Body of a steering servo, closed by a cover at each end; 30,000 a year, splashed, -10 to 50 °C. Datum: centre of the servo's underside, mm.
- Plan, shared with the covers: 65.8 × 29, corners R2.6, ends bowed R140.
- Joints: z 2.5 to 3.1 and 36.5 to 37.1, gasketed; upward lips 2 high, 0.9 inside.
- Screws 2.2, both ends, up to 9 deep: (±29.7, ±11.9), (11.6, -11.9), (-7.5, 11.9).
- Motor 23.8 × 26.9 hangs from (19.2, 0, 32.6); boss 6.2 × 1.6, two M2 screws on 17, at 75° and 255°.
- Potentiometer 13 × 13 × 5.5 hangs from (-18.4, 0, 32.6); bush 4.5 × 3, shaft 3, ear screw 2.2 × 6.5, 9.5 toward +x, top of ear z 28.3.
- Above it, bearing 8 × 16 × 4 from z 36.3, inner ring fixed, 570 N.
- Gear-pin bushes 5 × 3 from z 33.6: (12.92, 5.58), (8.39, -2.43), (-3.71, -0.51); the last takes 360 N.
- Board 24.8 wide, x -26.5 to 6.2, top z 5.9; notched R2.6 round the screw column at (-7.5, 11.9).
- Grommet 4 × 6, -x end, from z 3.1.

One deck holds the motor, the pins and the lower bearing, so a single moulding sets all the gear centres at that level. I mould it in PA6-GF30, cored from both ends toward the deck, with two slides for the pocketed outer walls.

The deck is 2 mm thick and steps up to 3.2 mm under the output and the heaviest pin. Each bush sits 2.8 mm deep in a 7.6 mm boss, and 360 N over 5 × 2.8 mm is 26 MPa.

The bearing's inner ring grips a hollow spigot, through which the potentiometer's shaft passes. Eight ribs reach 8.1 mm across and crush to fit the 8 mm bore, which forgives the moulding's scatter. Six ribs centre the motor's boss in the same way.

Walls are about 1.5 to 2 mm, and 0.8 mm where they lap the covers. The screws form their thread in 1.8 mm pilots, 10 mm deep, in columns along the walls. Ledges stop the board from above, and a rib and a post locate the potentiometer.

CAD program (CadQuery, mm):

```python
"""Middle case."""

import math
import cadquery as cq

CASE_L, CASE_W, CORNER_R, EDGE_R = 65.8, 29, 2.6, 0.3
END_BOW_R = 140  # the end walls are slightly bowed
WALL, ROOM_R, FLOOR_R = 1.7, 0.7, 0.5
DRAFT = 0.6
LEAD_IN = 0.3  # chamfer at the mouth of each seat
SEAT_PLAY, RIB_GRIP, RIB_SHARE = 0.04, 0.1, 0.4  # moulded seats are clear, and grip by crush ribs over that share of their round
LID_TOP, CASE_TOP = 2.5, 36.5  # the two gasket shoulders
SEAL_GAP = 0.6
LIP_INSET, LIP_H, LIP_PLAY = 0.9, 2, 0.1  # spigot of the lower piece in the skirt of the upper one
CASE_BOTTOM, COVER_BOTTOM = LID_TOP + SEAL_GAP, CASE_TOP + SEAL_GAP
LID_SEAT = LID_TOP + LIP_H
SCREW_X, SCREW_Y, FRONT_SCREW_X, REAR_SCREW_X = 29.7, 11.9, 11.6, -7.5
HIGH_SCREWS = [(-SCREW_X, -SCREW_Y), (-SCREW_X, SCREW_Y), (FRONT_SCREW_X, -SCREW_Y), (REAR_SCREW_X, SCREW_Y)]
LOW_SCREWS = [(SCREW_X, -SCREW_Y), (SCREW_X, SCREW_Y)]
SCREWS = HIGH_SCREWS + LOW_SCREWS
POT_SCREW = 6.5
PILOT_D = 1.8
PILOT_DEPTH = 10
COLUMN_R = 2.2
MESHES = [(0.3, 12, 44), (0.4, 10, 36), (0.5, 10, 39), (0.6, 10, 39)]
OUTPUT = cq.Vector(-18.4, 0)
MOTOR = cq.Vector(19.2, 0)
THIRD_PIN_ANGLE, SECOND_PIN_ANGLE = -2, -9  # from the output to pin 3, and on to pin 2
CENTRES = [m * (pinion + wheel) / 2 for m, pinion, wheel in MESHES]


def polar(radius, degrees):
    return cq.Vector(radius * math.cos(math.radians(degrees)), radius * math.sin(math.radians(degrees)))


def bearing_of(start, end):
    return math.degrees(math.atan2(end.y - start.y, end.x - start.x))


PIN_3 = OUTPUT + polar(CENTRES[3], THIRD_PIN_ANGLE)
PIN_2 = PIN_3 + polar(CENTRES[2], SECOND_PIN_ANGLE)
PIN_2_REACH = (MOTOR - PIN_2).Length
PIN_1_ANGLE = math.degrees(math.acos((CENTRES[1] ** 2 + PIN_2_REACH**2 - CENTRES[0] ** 2) / (2 * CENTRES[1] * PIN_2_REACH)))
PIN_1 = PIN_2 + polar(CENTRES[1], bearing_of(PIN_2, MOTOR) + PIN_1_ANGLE)
PINS = [PIN_1, PIN_2, PIN_3]
DECK_BOTTOM, DECK_TOP = 32.6, 34.6
THICK_DECK_TOP, THICK_DECK_END_X = 35.8, 1
PIN_FOOT = 33.6
BUSH_D = 5
BUSH_L = 3
BUSH_PROUD = 0.2
BUSH_BOSS_D = 7.6
BEARING_BORE = 8
BEARING_W = 4
LOWER_BEARING_Z = 36.3
SPIGOT_RIBS = 8
BEARING_SHOULDER_D = 9.8
POCKET_Z, POCKET_DRAFT, DEEP, SHALLOW, POCKET_END_X = (11, 32.4), 3, 4, 1.3, 28.1
POCKETS = [  # side, from x, to x, depth; their ends are bevelled at 45 degrees
    (-1, -POCKET_END_X, -9.7, DEEP), (-1, -POCKET_END_X, 10.2, SHALLOW), (-1, 12.7, POCKET_END_X, DEEP),
    (1, -POCKET_END_X, -9.4, DEEP), (1, -6, POCKET_END_X, SHALLOW), (1, 15, POCKET_END_X, DEEP),
]
BULGE_R = 13.8  # the pockets' floors follow the motor
MOTOR_BORE = 24.6
LEDGE_X, LEDGE_T, LEDGE_Y = (-18, -3), 1.2, 11.6  # ribs that the board lies against
MOTOR_BOSS_D = 6.2
MOTOR_SCREW_D = 2
MOTOR_SCREW_Y = 8.5
MOTOR_TURN, MOTOR_SCREW_PLAY = -15, 0.1  # so turned, both its screws lie clear of the wheels
MOTOR_RIBS = 6  # centre its boss in the deck
MOTOR_SCREWS = [MOTOR + polar(MOTOR_SCREW_Y, MOTOR_TURN + side * 90) for side in (1, -1)]
POT_W = 13
POT_H = 5.5
POT_BUSH_D = 4.5
POT_BUSH_L = 3
POT_SHAFT_D = 3
POT_EAR_X = 9.5
POT_EAR_T = 1.2
POT_EAR_W = 5
POT_PLAY, POT_RIB_T, POT_RIB_H = 0.1, 1.2, 3
POT_EAR_Z, POT_SCREW_AT = DECK_BOTTOM - POT_H + POT_EAR_T, OUTPUT + cq.Vector(POT_EAR_X, 0)
POT_PILOT_END = DECK_BOTTOM - POT_H + POT_SCREW + 0.6
BOARD_T = 1.2
BOARD_Z = 4.7
GROMMET_W = 4
GROMMET_H = 6
LEAD_Z = CASE_BOTTOM + GROMMET_H / 2


def drift(start, end):
    """How far a drafted wall leans over between two heights."""
    return abs(end - start) * math.tan(math.radians(DRAFT))


def case_prism(start, end, inset=0):
    """The case's outline, set in, between two heights."""
    length, width, bow = CASE_L - 2 * inset, CASE_W - 2 * inset, END_BOW_R - inset
    x, y = length / 2 - bow + math.sqrt(bow**2 - (width / 2) ** 2), width / 2
    return (
        cq.Workplane(origin=(0, 0, start))
        .moveTo(-x, -y)
        .lineTo(x, -y)
        .threePointArc((length / 2, 0), (x, y))
        .lineTo(-x, y)
        .threePointArc((-length / 2, 0), (-x, -y))
        .close()
        .extrude(end - start)
        .edges("|Z")
        .fillet(CORNER_R - inset)
    )


def screw_bays(start, end, radius):
    """A bay round each screw, open to the long wall, and at the corners to the end wall too."""
    reach = 12
    bays = cq.Workplane()
    for x, y in SCREWS:
        bay_y = y + math.copysign(reach / 2 - radius, y)
        if abs(x) == SCREW_X:
            bay_x = x + math.copysign(reach / 2 - radius, x)
            bay = cq.Workplane(origin=(bay_x, bay_y, start)).rect(reach, reach).extrude(end - start).edges("|Z").fillet(radius)
        else:
            bay = cq.Workplane(origin=(x, bay_y, start)).slot2D(reach, 2 * radius, 90).extrude(end - start)
        bays = bays.union(bay)
    return bays


def between_columns(start, end, inset, column=COLUMN_R):
    """The case's outline, set in, less a column at each screw."""
    return case_prism(start, end, inset).cut(screw_bays(start, end, column))


def room_outline(z, inset=0):
    """The inside of the walls, rounded where they meet the columns."""
    core = between_columns(z - 1, z, WALL + ROOM_R, COLUMN_R + ROOM_R)
    return core.faces(">Z").wires().val().offset2D(ROOM_R - inset)[0]


def drafted_room(mouth, floor):
    """The hollow between the walls, which narrows from its mouth to its floor."""
    outlines = [room_outline(mouth), room_outline(floor, drift(mouth, floor))]
    return cq.Workplane(obj=cq.Solid.makeLoft(outlines, True))


def spigot(shoulder):
    """The step inside a gasket, on which the upper piece's columns stand, and the lip between the columns."""
    step, top = shoulder + SEAL_GAP, shoulder + LIP_H - LIP_PLAY
    return (
        case_prism(shoulder, top, LIP_INSET)
        .faces(">Z")
        .edges()
        .chamfer(LEAD_IN)
        .cut(screw_bays(step, top, COLUMN_R + 2 * LIP_PLAY))
        .cut(case_prism(step, top, WALL))
    )


def skirt_recess(shoulder):
    return between_columns(shoulder + SEAL_GAP, shoulder + LIP_H, LIP_INSET - LIP_PLAY)


def cones(places, start_d, end_d, start, end):
    """Cones that are start_d across at the height start, and end_d at the height end."""
    way = cq.Vector(0, 0, math.copysign(1, end - start))
    return cq.Compound.makeCompound(
        [
            cq.Solid.makeCone(start_d / 2, end_d / 2, abs(end - start), cq.Vector(place) + cq.Vector(0, 0, start), way)
            for place in places
        ]
    )


def post(place, d, tip, root):
    """A round boss that hangs from the height root, d across at its tip."""
    return cones([place], d, d + 2 * drift(tip, root), tip, root)


def cored_holes(places, d, start, end):
    """Holes that are d across at the height start, and narrow toward end."""
    return cones(places, d, d - 2 * drift(start, end), start, end)


def ribs(places, size, tip, root):
    """Ribs that hang from the height root, of that size at their tips."""
    grown = [side + 2 * drift(tip, root) for side in size]
    solids = cq.Workplane()
    for x, y in places:
        solids = solids.union(
            cq.Workplane(origin=(x, y, tip)).rect(*size).workplane(offset=root - tip).rect(*grown).loft(ruled=True)
        )
    return solids


def ribbed_round(plain, crest, count, height):
    """A round of the diameter plain, with ribs that stand out from it, or into it, as far as the diameter crest."""
    share = RIB_SHARE if crest > plain else 1 - RIB_SHARE
    return (
        cq.Workplane()
        .polarArray(plain / 2, 180 / count, 360, count)
        .rect(plain / 4, plain * math.sin(math.pi * share / count))
        .extrude(height)
        .intersect(cq.Workplane().circle(max(plain, crest) / 2).extrude(height))
        .union(cq.Workplane().circle(min(plain, crest) / 2).extrude(height))
    )


def ribbed_seat(d, depth, count):
    """The hollow that grips a part d across, which enters from below, at z = 0."""
    lead = cones([(0, 0)], d + 2 * SEAT_PLAY, d - 2 * RIB_GRIP, 0, 2 * LEAD_IN)
    return ribbed_round(d + SEAT_PLAY, d - RIB_GRIP, count, depth).union(lead)


def pocket_corners(side, x0, x1, depth, grow=0):
    """A side pocket seen from above; with grow, the back of its wall."""
    out = CASE_W / 2 + 1
    floor, run = CASE_W / 2 - depth - grow, depth - grow * math.tan(math.pi / 8)
    corners = [(x0 + run - out + floor, out), (x0 + run, floor), (x1 - run, floor), (x1 - run + out - floor, out)]
    return [(x, side * y) for x, y in corners]


def side_pockets():
    (low, high), lean = POCKET_Z, CASE_W / 2 * math.tan(math.radians(POCKET_DRAFT))
    pockets = cq.Workplane()
    for pocket in POCKETS:
        pockets = pockets.union(cq.Workplane().polyline(pocket_corners(*pocket)).close().extrude(CASE_TOP))
    bulge = cq.Workplane(origin=(MOTOR.x, MOTOR.y, 0)).circle(BULGE_R).extrude(CASE_TOP)
    section = [(-CASE_W, low - lean), (0, low + lean), (CASE_W, low - lean), (CASE_W, high + lean), (0, high - lean), (-CASE_W, high + lean)]
    return pockets.cut(bulge).intersect(cq.Workplane("YZ").polyline(section).close().extrude(CASE_L, both=True))


def case_block():
    """The middle case's outside, with the edges of its pockets blended."""
    return (
        case_prism(CASE_BOTTOM, CASE_TOP)
        .cut(side_pockets())
        .edges()
        .filter(lambda edge: CASE_BOTTOM + 1 < edge.BoundingBox().zmin and edge.BoundingBox().zmax < CASE_TOP - 1)
        .fillet(EDGE_R)
    )


def bearing_spigot():
    """Shoulder and ribbed spigot of the lower bearing, which stands on z = 0."""
    crest = BEARING_BORE + RIB_GRIP
    tip_d = crest - 2 * LEAD_IN
    return (
        ribbed_round(BEARING_BORE - SEAT_PLAY, crest, SPIGOT_RIBS, BEARING_W)
        .intersect(cones([(0, 0)], tip_d + BEARING_W, tip_d, 0, BEARING_W))
        .union(cq.Workplane().circle(BEARING_SHOULDER_D / 2).extrude(DECK_TOP - LOWER_BEARING_Z))
    )


def pocket_backs(step):
    """The backs of the pockets' walls, from the height step up to the deck."""
    grow = WALL - 0.1
    corners = [(x, y) for x in (-SCREW_X, SCREW_X) for y in (-CASE_W / 2, CASE_W / 2)]
    backs = ribs(corners, (12, 2 * (DEEP + grow)), step, DECK_BOTTOM)  # the corner columns join the pockets' backs
    for pocket in POCKETS:
        backs = backs.union(
            cq.Workplane(origin=(0, 0, step))
            .polyline(pocket_corners(*pocket, grow))
            .close()
            .workplane(offset=DECK_BOTTOM - step)
            .polyline(pocket_corners(*pocket, grow + drift(step, DECK_BOTTOM)))
            .close()
            .loft(ruled=True)
        )
    return backs


def motor_room():
    """The hollow under the deck, less the ribs and the boss that stand in it."""
    step = POCKET_Z[0] - WALL
    ledges = [(x, side * (LEDGE_Y + 1)) for x in LEDGE_X for side in (1, -1)]
    key_x = OUTPUT.x - POT_W / 2 - POT_PLAY - POT_RIB_T / 2
    key = cq.Workplane(origin=(key_x, OUTPUT.y, DECK_BOTTOM - POT_RIB_H)).box(  # keys the potentiometer
        POT_RIB_T, POT_W - 2, POT_RIB_H, centered=(True, True, False)
    )
    return (
        drafted_room(LID_SEAT, DECK_BOTTOM)
        .cut(pocket_backs(step))
        .union(cored_holes([MOTOR], MOTOR_BORE, CASE_BOTTOM, DECK_BOTTOM))
        .cut(ribs(ledges, (LEDGE_T, 2), BOARD_Z + BOARD_T, step))
        .cut(key)
        .cut(post(POT_SCREW_AT, POT_EAR_W, POT_EAR_Z, DECK_BOTTOM))
    )


def gear_tray():
    """The hollow over the deck; its floor steps up under the last mesh."""
    rise = THICK_DECK_TOP - DECK_TOP
    step = [(-CASE_L, DECK_BOTTOM), (THICK_DECK_END_X + 2 * rise, DECK_BOTTOM), (THICK_DECK_END_X + 2 * rise, DECK_TOP), (THICK_DECK_END_X, THICK_DECK_TOP), (-CASE_L, THICK_DECK_TOP)]
    return (
        drafted_room(COVER_BOTTOM, DECK_TOP)
        .faces("<Z")
        .edges()
        .fillet(FLOOR_R)
        .cut(cq.Workplane("XZ").polyline(step).close().extrude(CASE_W, both=True))
    )


def grommet_notch():
    """The window that the grommet fills, from the lower gasket up."""
    top = LEAD_Z + GROMMET_H / 2
    return (
        cq.Workplane("YZ", origin=(-CASE_L / 2 - 1, 0, 0))
        .polyline([(-GROMMET_W / 2 - 0.1, CASE_BOTTOM), (GROMMET_W / 2 + 0.1, CASE_BOTTOM), (GROMMET_W / 2, top), (-GROMMET_W / 2, top)])
        .close()
        .extrude(WALL + 2)
    )


def cylinders(places, d, start, end):
    return cq.Workplane(origin=(0, 0, start)).pushPoints(places).circle(d / 2).extrude(end - start)


def make_middle_case():
    case = case_block().cut(grommet_notch())
    # lip and gear tray above, skirt and motor room below
    case = case.union(spigot(CASE_TOP)).cut(gear_tray()).cut(skirt_recess(LID_TOP)).cut(motor_room())
    # bush seats
    bush_mouth = PIN_FOOT + BUSH_L - BUSH_PROUD
    case = (
        case.union(cylinders(PINS, BUSH_BOSS_D, DECK_TOP, bush_mouth))
        .cut(cylinders(PINS, BUSH_D, PIN_FOOT, bush_mouth))
        .cut(cones(PINS, BUSH_D, BUSH_D + 2 * LEAD_IN, bush_mouth - LEAD_IN, bush_mouth))
    )
    # spigot of the lower bearing, with the potentiometer's bush and shaft inside
    case = (
        case.union(bearing_spigot().translate(OUTPUT + cq.Vector(0, 0, LOWER_BEARING_Z)))
        .cut(cylinders([OUTPUT], POT_SHAFT_D + 0.6, LOWER_BEARING_Z - BEARING_W, LOWER_BEARING_Z + BEARING_W))
        .cut(cylinders([OUTPUT], POT_BUSH_D + POT_PLAY, DECK_BOTTOM, DECK_BOTTOM + POT_BUSH_L + 0.2))
        .cut(cones([OUTPUT], POT_BUSH_D + 0.7, POT_BUSH_D, DECK_BOTTOM, DECK_BOTTOM + 0.35))
        .cut(cored_holes([POT_SCREW_AT], PILOT_D, POT_EAR_Z, POT_PILOT_END))
    )
    # motor seat and screw pilots
    motor_seat = ribbed_seat(MOTOR_BOSS_D, DECK_TOP - DECK_BOTTOM, MOTOR_RIBS)
    case = (
        case.cut(motor_seat.translate(MOTOR + cq.Vector(0, 0, DECK_BOTTOM)))
        .cut(cones([MOTOR], MOTOR_BOSS_D + 2 * LEAD_IN, MOTOR_BOSS_D, DECK_BOTTOM, DECK_BOTTOM + LEAD_IN))
        .cut(cylinders(MOTOR_SCREWS, MOTOR_SCREW_D + 2 * MOTOR_SCREW_PLAY, DECK_BOTTOM, DECK_TOP))
    )
    for mouth, way in ((CASE_BOTTOM, 1), (COVER_BOTTOM, -1)):
        case = case.cut(cored_holes(SCREWS, PILOT_D, mouth, mouth + way * PILOT_DEPTH))
    return case


result = make_middle_case()
```
